- Holds the lower end of an upright toy motor between two side walls and keeps its can from turning.
- Datum: the motor's axis.
- The motor's rear boss is 10 mm across and 2 mm high, with one flat 3.8 mm from the axis, facing the front. The can is 15 mm front to back.
- The walls' inner faces are 20.4 mm apart. Each has a slot for a tab, 8.42 mm long from front to back and 2.6 mm high, centred on the axis, through its 2.5 mm thickness. Two small nibs above and two below narrow the slot to 2.42 mm; the tab crushes them as it goes in.
- The walls close over this piece from both sides; it should need no fastener.
- Stall torque is 3.2 mN·m; the motor weighs about 16 g.
- The rear panel is 10 mm behind the axis.
- Indoor use, 20,000 a year.

A flat plate can do both jobs here: carry the motor and stop it turning. It is cut by laser from 2.5 mm plywood, which is thicker than the boss is high, so the boss does not stand out below.

The hole copies the boss as a D, 0.1 mm larger in diameter and with its flat 3.85 mm from the axis. The child can push the motor in by hand, and only one way round. The flat is 6.5 mm wide, so the stall torque presses on its ends with only about 1 N.

The plate is 20.4 mm long between the walls. Its tabs, 8.5 mm long, fill the walls' thickness and have 0.4 mm lead-ins. Once both walls are on, the plate is trapped without a screw.

A width of 15.4 mm backs the whole can and stays 2.3 mm clear of the rear panel.

CAD program (CadQuery, mm):

```python
"""Lower motor plate."""

import cadquery as cq

PLY = 2.5
TAB_LEAD = 0.4                  # lead-in on the corners of a tab
MID_TAB = 8.5
INSIDE_W = 20.4                 # between the walls, for a 130 motor
TAIL_BOSS_D = 10
TAIL_FLAT = 3.8
BOSS_EASE = 0.1
PLATE_W, PLATE_R = 15.4, 1.5


def tail_boss(ease=0):
    """The rear boss of a 130 motor; its flat takes the motor's torque."""
    below_flat = (
        cq.Workplane("XY")
        .center(0, -TAIL_FLAT - ease / 2 - TAIL_BOSS_D / 2)
        .rect(TAIL_BOSS_D, TAIL_BOSS_D)
        .extrude(PLY)
    )
    return cq.Workplane("XY").circle((TAIL_BOSS_D + ease) / 2).extrude(PLY).cut(below_flat)


# One bar across the plate; its ends are the two tabs.
tabs = (
    cq.Workplane("XY")
    .rect(INSIDE_W + 2 * PLY, MID_TAB)
    .extrude(PLY)
    .edges("|Z")
    .chamfer(TAB_LEAD)
)

result = (
    cq.Workplane("XY")
    .rect(INSIDE_W, PLATE_W)
    .extrude(PLY)
    .edges("|Z")
    .fillet(PLATE_R)
    .union(tabs)
    .cut(tail_boss(BOSS_EASE))
)
```
